- Spacer that holds a load tower 20 mm above a vehicle's deck, at one of its four corners.
- Above it lies the tower's aluminium floor, below it the aluminium deck, both 1.5 mm thick with holes of up to 8.7 mm.
- An M6 screw passes through all three and clamps with up to 6 kN.
- Share of tower and payload: at most 430 N on four spacers, or 215 N on one when braking tips the load onto two.
- It can be seen from the front, in a dusty hall with wet floors.
- 1,600 a year.

Clamping matters more here than the payload: 6 kN against 215 N. The spacer needs square ends and enough face that it doesn't sink into thin sheet.

I turn it from 20 mm bar in 6061-T6, drill it 6.6 mm for the screw, part it off at 20.5 mm and face the parted end down to 20 mm. After the 0.5 mm chamfer, an end over the widest hole bears on π/4 × (19² − 8.7²) = 224 mm², so full clamping gives 27 MPa.

Aluminium against aluminium sheet makes no galvanic pair where floor water gets in. Both ends are alike, so the foot can't go in upside down.

CAD program (CadQuery, mm):

```python
"""Tower foot."""

import cadquery as cq

CLEAR = {3: 3.4, 4: 4.5, 5: 5.5, 6: 6.6}  # ISO 273 clearance holes
FOOT_D = 20
FOOT_H = 20


foot = (
    cq.Workplane("XY")
    .circle(FOOT_D / 2)
    .extrude(FOOT_H)
    .faces("<Z or >Z")
    .edges()
    .chamfer(0.5)
    .faces(">Z")
    .workplane()
    .hole(CLEAR[6])
)

result = foot
```
